Under a cleaning robot, this cover closes the battery's bay and the pocket for its plug. Datum: the chassis underside is z 0, up is +z; x and y from the robot's centre, mm.
- Battery opening: x −48.8 to 86.8, y −100.3 to −61.2. Plug pocket beside it: x −68 to −44, y −90 to −68.
- The underside is flat only within 131 of (0, 2); further out it rises by 8 in every 10. The battery opening's corner at (86.8, −100.3) lies on that slope.
- Battery: 133 × 37 × 37, its long edges rounded by 9, 420 g. Its underside must be held at z 2.7; there is 0.5 free above it.
- Chassis bosses, flush with z 0, for 2.2 screws: (−57, −62), (−57, −96), (94, −81), (42, −53).
- Keep clear: a slot for a moving arm, x 19.7 to 24.3, ending at y −57.8; a sensor window, 10 across, at (−83, −77).
- At most 4.5 below z 0, screw heads included.
- A drop may load it with ten times the battery's weight.
- 60,000 a year; opened only for a new battery.

Ten times 420 g is 41 N, spread over the battery's length. With screw heads of 1.8 mm, the 2 mm ABS plate reaches 3.8 mm below the chassis, inside the 4.5 allowed. Five ribs, 1.2 mm thick and 2.7 high, run across the battery opening. They stiffen the plate over the opening's 39 mm and set the battery's height, with the 0.5 free above it.

Lengthwise, a plate with these ribs alone would be too weak. The battery pushes it off the chassis, so it hangs from its screws, and along the front edge these are 151 mm apart. As a strip of 42.5 × 2 between the end screws (I = 28 mm⁴, E = 2300 MPa), it would sag 3 mm under the battery's weight alone, and a drop would bend it far more, at 31 MPa; the screw at (42, −53) helps only the rear edge. So a rib runs along each long side, 1.2 mm thick and 5.5 high with 0.5° of draft, from x −46 to 80, across the ends of the five ribs (outer faces at y −99.6 and −61.9). The battery's rounded edges leave room for them. They raise I to 212 mm⁴: the sag falls to 0.4 mm at rest, and a drop gives 4 mm and 25 MPa, where ABS yields at about 40.

One plate covers both openings. Its outline stops at y −59 beside the arm's slot and bulges out where a screw needs it, as at (42, −53). Its edges lean by 10°.

The battery opening's corner at (86.8, −100.3) takes a lip. A flat plate would have to end where the chassis begins to slope, and would leave a triangle of about 4.5 × 4.5 mm through which dirt and mop water reach the battery. So the plate carries on up the slope there, 2 mm thick, and covers the opening's edge by 1.2 mm. The lip stays 0.1 clear of the slope, so that the rest of the plate lies flat.

Four plain 2.5 mm holes take the screws. The battery is seldom changed, so I use no snaps. The plate and its ribs leave a simple two-part mould.

The part in build123d (millimetres):

```python
"""Bottom cover. Closes the battery bay and the pocket of its plug."""

import math
from build123d import *

DRAFT, RIB_DRAFT = 1, 0.6
THIN = 2
SMALL = dict(d=2.2, boss=4.8, pilot=1.75, depth=6.6, hole=2.5)
BATTERY_BAY = (-51, 89, -102.5, -59)
PLUG_BAY = (-70, -42, -92, -66)
COVER_SCREWS = [(-57, -62), (-57, -96), (94, -81), (42, -53)]
FLAT_R, RIM_SLOPE = 131, 51.34  # the chassis is flat so far from (0, 2), then rises at so many degrees from upright
CUT = Mode.SUBTRACT


def slope(angle):
    return math.tan(math.radians(angle))


def facing_up(wire):
    face = Face(wire)
    return face if face.normal_at().Z > 0 else -face


def outline(*corners, r=0):
    """A polygon; a corner's third number, or else r, rounds it."""
    face = facing_up(Wire.make_polygon([c[:2] for c in corners]))
    for corner in corners:
        if radius := corner[2] if len(corner) > 2 else r:
            face = face.fillet_2d(radius, [face.vertices().sort_by_distance((*corner[:2], 0))[0]])
    return facing_up(face.outer_wire())


def rect(x0, x1, y0, y1, r=0):
    return outline((x0, y0), (x1, y0), (x1, y1), (x0, y1), r=r)


def grown(face, by):
    return facing_up(face.outer_wire().offset_2d(by, kind=Kind.INTERSECTION)) if by else face


def pad(face, z0, z1, draft=DRAFT):
    """An outline extruded from z0 to z1, narrowing by the draft; a negative draft widens it."""
    if draft < 0:
        return pad(grown(face, abs(z1 - z0) * slope(-draft)), z1, z0, -draft)
    height = (0, 0, abs(z1 - z0))
    solid = Solid.extrude_taper(face, height, draft) if draft else Solid.extrude(face, height)
    return Pos(0, 0, z0) * (solid if z1 > z0 else solid.mirror(Plane.XY))


def block(x0, x1, y0, y1, z0, z1, r=0, draft=0):
    return pad(rect(x0, x1, y0, y1, r), z0, z1, draft)


def post(x, y, d, z0, z1, draft=0):
    """A round boss or hole of diameter d at z0."""
    base = Plane((x, y, z0), x_dir=(1, 0, 0), z_dir=(0, 0, 1 if z1 > z0 else -1))
    if draft:
        return Solid.make_cone(d / 2, d / 2 - abs(z1 - z0) * slope(draft), abs(z1 - z0), base)
    return Solid.make_cylinder(d / 2, abs(z1 - z0), base)


def rib(a, b, thick, z0, z1, draft=RIB_DRAFT):
    angle = math.degrees(math.atan2(b[1] - a[1], b[0] - a[0]))
    return Pos(*a) * Rot(0, 0, angle) * block(0, math.dist(a, b), -thick / 2, thick / 2, z0, z1, 0, draft)


def holes(points, d, z0, z1):
    return [post(x, y, d, z0, z1) for x, y in points]


x0, x1, y0, y1 = BATTERY_BAY
with BuildPart() as cover:
    add(pad(outline((-61, y0 + 1), (x1 - 8, y0 + 1, 0), (99, -84), (99, -76), (x1 + 1, y1), (50, y1), (47, -49), (37, -49), (34, y1), (-52, y1), (-54, y1 + 2), (-61, y1 + 2),
                    (PLUG_BAY[0], PLUG_BAY[3]), (PLUG_BAY[0], PLUG_BAY[2]), r=2), 0, -THIN, 10))
    add([rib((x, y0 + 3), (x, y1 - 3), 1.2, 0, 2.7, 0) for x in range(-35, 80, 27)])  # ribs carry the battery
    add([rib((-46, y), (80, y), 1.2, 0, 5.5, 0.5) for y in (y0 + 3.5, y1 - 3.5)])  # two more keep the plate from sagging between its end screws
    # a lip follows the chassis's slope, 0.1 clear of it, and covers the battery bay's corner
    lean = 5 * slope(10)
    lip = pad(outline((x1 - 12, y0 + 1 - lean), (x1 - 1 + lean, y0 + 1 - lean, 3), (x1 - 1 + lean, y0 + 12), (x1 - 12, y0 + 12)), 5, -THIN, 10)
    add((lip & post(0, 2, 2 * FLAT_R + 1.8, -THIN, 6, -RIM_SLOPE)).cut(post(0, 2, 2 * FLAT_R + 0.4, 0, 6, -RIM_SLOPE)))
    add(holes(COVER_SCREWS, SMALL["hole"], -3, 1), mode=CUT)

result = cover.part
```
